A granulator's rotor is located along its axis by one ball bearing at its free end. A cap must retain this bearing and cover the turning end of the shaft. The datum is the outer face of the bearing's housing.

- Housing: 140 mm across, with four M6 threads on a 110 mm circle.
- Bearing: its outer ring, 80 mm outside, ends level with the datum. Its inner ring turns and is 53 mm across.
- Lock nut and tab washer turn with the shaft. They are up to 62 mm across, and the shaft ends 12 mm outside the datum.
- Axial load: a jammed sprue can wedge on a cutter's 30° bevel, 54 mm from the axis. At stall it pushes the rotor toward the cap with 400 / 0.054 × tan 30° = 4.3 kN.
- Plastic dust settles on the machine.
- The cap comes off whenever cutters are changed.
- 300 a year.

The cap has to press on a ring that stands still, and clear everything that turns inside it. A recess 70 mm across does both. It leaves a flat land on the outer 5 mm of the bearing's outer ring, and 4 mm of room round the tab washer. It is 15 mm deep, 3 mm more than the shaft's end needs.

I turn the cap from a slug of C45, drill it in a jig and blacken it. It is 20 mm thick, so a closed 5 mm floor remains over the recess and keeps dust and fingers off the shaft.

Four 6.6 mm holes on the 110 mm circle take M6 screws. At 4.3 kN each screw carries 4.3 / 4 = 1.1 kN, or 1,100 / 20.1 = 55 MPa. An outside diameter of 124 mm leaves 3.7 mm of metal beyond these holes. The outer rim has a 1 mm chamfer.

CAD program (build123d, mm):

```python
"""Bearing cap."""

from math import cos, radians, sin
from build123d import *

CAP_D, CAP_T, CAP_PCD, CAP_RECESS = 124, 20, 110, (70, 15)
CLEAR = {3: 3.4, 4: 4.5, 5: 5.5, 6: 6.6, 8: 9, 10: 11, 12: 13.5}
UP, DOWN = (Align.CENTER, Align.CENTER, Align.MIN), (Align.CENTER, Align.CENTER, Align.MAX)
CUT = Mode.SUBTRACT
Z = Vector(0, 0, 1)


def polar(radius, angle):
    return radius * cos(radians(angle)), radius * sin(radians(angle))


def bolt_circle(diameter, start=45):
    return [polar(diameter / 2, start + 90 * k) for k in range(4)]


def spot(point, way):
    """The place of a hole or fastener: way points out of the face."""
    return Plane(point, z_dir=way).location


def on_z(points, z=0, side=1):
    return [spot((x, y, z), Z * side) for x, y in points]


def drill(places, d, depth):
    with Locations(*places):
        Cylinder(d / 2, depth, align=DOWN, mode=CUT)


def disc(d, z0, z1, mode=Mode.ADD):
    with Locations((0, 0, min(z0, z1))):
        Cylinder(d / 2, abs(z1 - z0), align=UP, mode=mode)


def end_rims(builder, z):
    """The round edges at one height of a turned piece, smallest first."""
    return builder.edges().filter_by(GeomType.CIRCLE).filter_by_position(Axis.Z, z - 0.01, z + 0.01).sort_by(SortBy.RADIUS)


with BuildPart() as cap:
    disc(CAP_D, 0, CAP_T)
    chamfer(end_rims(cap, CAP_T), 1)
    disc(CAP_RECESS[0], 0, CAP_RECESS[1], CUT)
    drill(on_z(bolt_circle(CAP_PCD, 0), CAP_T), CLEAR[6], CAP_T)

result = cap.part
```
